- Connects a polyamide belt pulley to a 40 mm steel axle, and keeps key and clamp forces out of the plastic.
- Datum: the face of the shim that the hub stands on, z = 0, with z outward along the axle.
- Shim: 46 mm outside diameter.
- Keyseat for a 12 × 6 × 20 key, centred at z = 11.
- A lock nut, 58 mm in diameter, clamps the hub at z = 28. It is tightened from outside, through the pulley's web.
- The pulley's web is 9 mm thick, from z = 24.5 to 33.5. The room inside the rim is 190 mm in diameter.
- Torque: 33.6 N m rated, 67 N m peak. Belt pull: 1,000 N.
- Outdoors, wet and gritty. Twelve a year.

Since the nut sits inside the web, the web needs a bore larger than 58 mm. I make the hub's pilot 68 mm, which leaves 5 mm round the nut. The pilot enters the web by 3.5 mm, and a 96 mm flange, 5.5 mm thick, backs it.

On an 84 mm circle the flange has three M4 threads that clamp the web and three 6 mm holes for pressed pins that drive it. At peak each pin carries 67 / 0.042 / 3 = 530 N. Over 8.5 mm of web that is 10 MPa, which polyamide bears.

A 52 mm barrel runs back to the shim, so the nut's clamp passes through metal only. The key's straight flank presses on the keyway with about 200 MPa at peak and 100 at rated torque, within what 6061-T6 stands. All round surfaces are turned; the keyway is broached.

The model, in OpenSCAD:

```openscad
// Flipper pulley hub.
//
// Here z = 0 is the outer face of the pulley's web, and z runs inward along the axle; the shim's face is z = 33.5.

$fn = 192;

KEY_DEPTH = 2.3;  // DIN 6885, in the hub, for a key 12 wide
LEAD_IN = 0.5;
SLIP = 0.05;  // added to the axle's diameter, so that the hub's bore slips over it
DRIVE_PIN_D = 6;
WIDE_PULLEY_W = 58;
WIDE_RECESS = 30;
PULLEY_WEB = 9;
SLEEVE_D = 52;
SLEEVE_FLANGE_T = 5.5;
WIDE_RIM = (PULLEY_WEB - WIDE_PULLEY_W) / 2;
HUB = WIDE_RIM + WIDE_RECESS;
PILOT = 68;
FLANGE = 96;
PCD = 84;
AXLE_D = 40;
AXLE_KEY_W = 12;
eps = 0.01;

module ring_of(pcd, count, first = 0) {
    for (k = [0 : count - 1])
        rotate([0, 0, first + 360 * k / count])
            translate([pcd / 2, 0, 0])
                children();
}

// Cuts a DIN 6885 keyway into the bore, on +x.
module keyway(d, width, z0, z1) {
    translate([0, -width / 2, z0 - eps])
        cube([d / 2 + KEY_DEPTH, width, z1 - z0 + 2 * eps]);
}

// A hole through the flange.
module flange_hole(d) {
    translate([0, 0, PULLEY_WEB - eps])
        cylinder(d = d, h = SLEEVE_FLANGE_T + 2 * eps);
}

// It takes the key's force and the lock nut's clamp, which polyamide would creep under. Three pins drive the pulley.
module pulley_hub() {
    bore = (AXLE_D + SLIP) / 2;
    r = SLEEVE_D / 2;
    back = PULLEY_WEB + SLEEVE_FLANGE_T;
    end = HUB + WIDE_PULLEY_W - WIDE_RECESS;
    c = LEAD_IN;

    difference() {
        rotate_extrude()
            polygon([
                [bore, HUB + c], [bore + c, HUB],
                [PILOT / 2 - c, HUB], [PILOT / 2, HUB + c],
                [PILOT / 2, PULLEY_WEB],
                [FLANGE / 2, PULLEY_WEB],
                [FLANGE / 2, back - c], [FLANGE / 2 - c, back],
                [r, back],
                [r, end - c], [r - c, end],
                [bore + c, end], [bore, end - c]
            ]);
        keyway(AXLE_D, AXLE_KEY_W, HUB, end);
        ring_of(PCD, 3) flange_hole(4);
        ring_of(PCD, 3, 60) flange_hole(DRIVE_PIN_D);
    }
}

pulley_hub();
```
